This hollow rod carries a hand pump's palm force down to its piston and the oil up to its head. Measure from its lower end, at rest.

- Piston hub: LDPE, bore 12.42 mm at 0 and 12.70 at 10; the rod's end stands on its floor.
- Fixed guide: 13.5 mm bore from 29.0 to 31.3, with a 14.7 mm room below. The rod slides 78 mm down through it.
- Head: its socket stands on the rod at 102.8, with a 12.7 mm end face. Its bore is 10.85 mm there and narrows 0.8° a side; an inward bead, 0.25 mm high, lies 7 to 7.5 mm up. The joint must seal.
- Outlet ball: 7 mm glass, resting centre 113.8; the head stops it after 3.5 mm.

The push is 80 N, up to 24.5 mm off the axis. A pull on the head must not draw the rod out of the piston. Make 500,000 a year, for oil and cleaner.

The guide needs a parallel outside, so the stem is 13 mm from hub to head and is moulded in PP, in a mould split lengthwise. The draft goes inside: the bore is 10.4 mm at the foot and 8.7 near the top.

The head sits on an 11 mm spigot, 16 long, 0.15 mm tight in the socket, with a groove for the bead. An edge push gives 80 × 24.5 = 1,960 N mm; on 109 mm³ (11 mm outside, 7 inside) that is 18 MPa, against a yield near 30. This is why the wall is 2 mm there.

The ball rests on a 45° seat over a 4.4 mm hole, in an 8.7 mm room with four guiding ribs. Two core pins meet just under the seat.

A 14.4 mm ring lies 0.5 mm under the guide and catches a pull. A flat on it keeps the gate's stub clear of the guide's room.

CAD program (CadQuery, mm):

```python
"""Stem, upright on z. Its lower end, from which the brief measures, is at z = 3.2."""

from math import radians, sqrt, tan
import cadquery as cq

wall, blend = 1.2, 0.3
draft_angle = 0.8
draft, pin_draft = tan(radians(draft_angle)), tan(radians(0.5))  # of the tapers in the piston hub and the head, and of the long core pins
play = 0.3
mouth_z = 33.7
guide_ribs = 4
seat_land = 0.7
stem_d, seam_z, seam_edge = 13, 106, 0.15
stem_bore_d, catch_d, catch_gap = 10.4, 14.4, 0.5  # the catch ring meets the wiper, which is the fixed guide, if the head is pulled
gate_flat = 6.6  # a flat on that ring keeps the gate's stub off the wiper
spigot_d, spigot_bore_d, spigot_h = 11, 7, 16
bead = 0.25
bead_h = 7
groove_w = 0.9
outlet_d, outlet_room_d, outlet_ball_d, outlet_ball_z = 4.4, 8.7, 7, 117
wiper_land = 1.5
web_z = 2
hub_h = 10
outlet_seat_z = outlet_ball_z + outlet_d / 2 - outlet_ball_d / sqrt(2)
foot_z, stem_top_z = web_z + wall, seam_z + spigot_h
hub_top_z, catch_z = foot_z + hub_h, mouth_z - wiper_land - catch_gap


def turned(*points):
    """A body of revolution about z, from points (diameter, height) or (diameter, height, corner radius)."""
    outline = [(p[0] / 2, p[1]) for p in points]
    profile = cq.Sketch().polygon(outline + outline[:1])
    for d, z, radius in (p for p in points if len(p) == 3):
        profile = profile.vertices(cq.selectors.NearestToPointSelector((d / 2, z, 0))).fillet(radius).reset()
    return cq.Workplane("XZ").placeSketch(profile).revolve(360, (0, 0, 0), (0, 1, 0))


def taper(d, z, crest, ramp):
    """Profile points of the head's joint, upward from z, with a waist: the socket's ramped bead, or the spigot's square groove."""
    points = [(0, 0.5), (0, bead_h - 0.8), (bead, bead_h), (bead, bead_h + crest), (0, bead_h + crest + ramp), (0, spigot_h - 1)]
    return [(d - 2 * (draft * along + sunk), z + along) for sunk, along in points]


def ball_guides(ball_d, room_d, z, top):
    """Ribs that keep a ball over its seat; the liquid passes between them."""
    return (
        cq.Workplane("XY", origin=(0, 0, z))
        .polarArray((ball_d + play) / 2, 45, 360, guide_ribs)
        .rect((room_d - ball_d) / 2 + 0.5, 1, centered=(False, True))
        .extrude(top - z, taper=0.6)
    )


def stem_rooms():
    """From above: the outlet ball's room and 45 degree seat. From below: the long bore, which narrows under the spigot."""
    meet, cone_top, neck_z = outlet_seat_z - seat_land, outlet_seat_z + (outlet_room_d - outlet_d) / 2, seam_z - 3
    upper = turned((0, stem_top_z), (outlet_room_d + 0.1, stem_top_z), (outlet_room_d, cone_top), (outlet_d, outlet_seat_z), (outlet_d, meet), (0, meet))
    lower = turned((0, foot_z), (stem_bore_d, foot_z), (stem_bore_d - 2 * pin_draft * (neck_z - foot_z), neck_z),
                   (spigot_bore_d, seam_z - 1), (spigot_bore_d - 0.2, meet, 0.8), (0, meet))
    return upper.cut(ball_guides(outlet_ball_d, outlet_room_d, outlet_seat_z, stem_top_z - 0.5)), lower


stem = turned((0, stem_top_z), (spigot_d - 1, stem_top_z), *taper(spigot_d, seam_z, groove_w, 0)[::-1], (spigot_d, seam_z, blend),
              (stem_d - 2 * seam_edge, seam_z), (stem_d, seam_z - 2 * seam_edge),
              (stem_d, catch_z), (catch_d, catch_z), (catch_d, catch_z - wall), (stem_d, catch_z - 2 * wall),
              (stem_d, hub_top_z), (stem_d - 2 * draft * (hub_h - 1), foot_z + 1), (stem_d - 0.8, foot_z), (0, foot_z))
stem = stem.cut(cq.Workplane("YZ", origin=(gate_flat, 0, catch_z)).rect(catch_d, catch_d).extrude(catch_d))
for room in stem_rooms():
    stem = stem.cut(room)

result = stem
```
